Tools, spatter and loose hoses can strike the side of a welding robot's turning turret. A guard is to cover that side.
- Datum: the front of two mounting bosses, on its face; u forward, v up, in mm.
- Bosses: M8 threads at (0, 0) and (−90, 0), faces flush.
- Cover at least 160 wide by 70 high around them, reaching forward past the front boss.
- Close the front gap toward the turret. Its surface lies about 23 behind the boss faces at v −37, about 21 at the top edge of its rim at v −20, and about 51 behind them at v 52. Leave at least 4 clear.
- The robot's arm sweeps above v 115, and a fixed stop stands below v −48.
- It rides with the turret at up to 171°/s.
- 400 a year, painted to match the robot.

A flat shield with one closed edge suits sheet metal: 3 mm S235, laser-cut and bent once, with no tool of its own to pay for. It is tumbled, because people brush against its edges, and then powder-coated.

The plate lies directly on the two bosses and has two 9 mm holes for the M8 screws. It runs from v −37, or −39 at the foot of the fold, to v 69, between the fixed stop and the sweeping arm.

The front edge is folded in at 90°. That stiffens the free edge and closes the gap in front. The turret leans away as it rises, so a lip of even width would either touch low down or gape at the top. Mine is 20 mm wide over the lowest quarter and widens to 46 mm at the top, measured over the sheet. It stays 5 to 6 mm off the turret at the foot, 4.1 mm off the top edge of the turret's rim at v −20, and about 8 mm off at the top. The rim leaves only 0.1 mm over the 4 mm asked for, so the drawing must let the lip's 20 mm come out smaller but never larger. The inside bend radius equals the sheet's thickness.

CAD program (FreeCAD, mm):

```python
"""Turret guard, in the robot's coordinates: x forward, y toward the turret, z up. The brief's datum is at (-15, -172, 232)."""

import math

import FreeCAD as App
import Part
from FreeCAD import Vector

CLEARANCE = {3: 3.4, 4: 4.5, 5: 5.5, 6: 6.6, 8: 9, 10: 11, 12: 13.5}

Y = Vector(0, 1, 0)
GUARD_Y, GUARD_THICK = -172, 3
GUARD_BOSSES = [(-105, 232), (-15, 232)]
GUARD = [(-150, 195, 6), (44, 195, 0), (18, 284, 0), (1, 303, 4), (-22, 278, 20), (-65, 272, 20), (-128, 272, 3), (-129, 281, 2), (-175, 281, 3), (-176, 259, 10)]
GUARD_BEND, GUARD_LIP = (GUARD[1][:2], GUARD[2][:2]), (20, 20, 46)  # the front edge is folded in; the lip's width at its foot, a quarter up, and at its top
GUARD_SCREW = 8


def outline(points):
    """The face inside a polygon of (x, z, corner radius), at y = 0."""
    bends = []
    for k, (x, z, r) in enumerate(points):
        here = Vector(x, 0, z)
        if not r:
            bends.append([here])
            continue
        back, ahead = ((Vector(p[0], 0, p[1]) - here).normalize() for p in (points[k - 1], points[(k + 1) % len(points)]))
        reach = r / math.tan(back.getAngle(ahead) / 2)
        centre = here + (back + ahead) * (r / back.cross(ahead).Length)
        middle = centre + (here - centre).normalize() * r
        bends.append([here + back * reach, middle, here + ahead * reach])
    edges = []
    for k, bend in enumerate(bends):
        if len(bend) == 3:
            edges.append(Part.Arc(*bend).toShape())
        edges.append(Part.LineSegment(bend[-1], bends[(k + 1) % len(bends)][0]).toShape())
    return Part.Face(Part.Wire(edges))


def guard_fold():
    """The guard's own frame: x away from its folded edge, y up along the fold, z toward the turret."""
    foot, top = (Vector(x, GUARD_Y - GUARD_THICK, z) for x, z in GUARD_BEND)
    along = top - foot
    return App.Placement(foot, App.Rotation(along.cross(Y), along, Y, "ZXY")), along.Length


t, (low, middle, high) = GUARD_THICK, GUARD_LIP
frame, long = guard_fold()

plate = outline(GUARD).extrude(Vector(0, t, 0))
plate.translate(Vector(0, GUARD_Y - t, 0))
edge_strip = Part.makeBox(2 * t + 10, long + 60, t + 2, Vector(-10, -20, -1))
plate = plate.cut(edge_strip.transformed(frame.toMatrix()))

lip = outline([(0, 0, 2 * t), (2 * t + 1, 0, 0), (2 * t + 1, t, 0), (t, t, t), (t, high, 0), (0, high, 0)]).extrude(Vector(0, long, 0))
side = [(0, 0), (long, 0), (long, high), (long / 4, middle), (0, low), (0, 0)]
lip = lip.common(Part.Face(Part.makePolygon([Vector(0, y, z) for y, z in side])).extrude(Vector(3 * t, 0, 0)))

guard = plate.fuse(lip.transformed(frame.toMatrix())).removeSplitter()
for x, z in GUARD_BOSSES:
    guard = guard.cut(Part.makeCylinder(CLEARANCE[GUARD_SCREW] / 2, t + 2, Vector(x, GUARD_Y - t - 1, z), Y))

result = guard
Part.show(result)
```
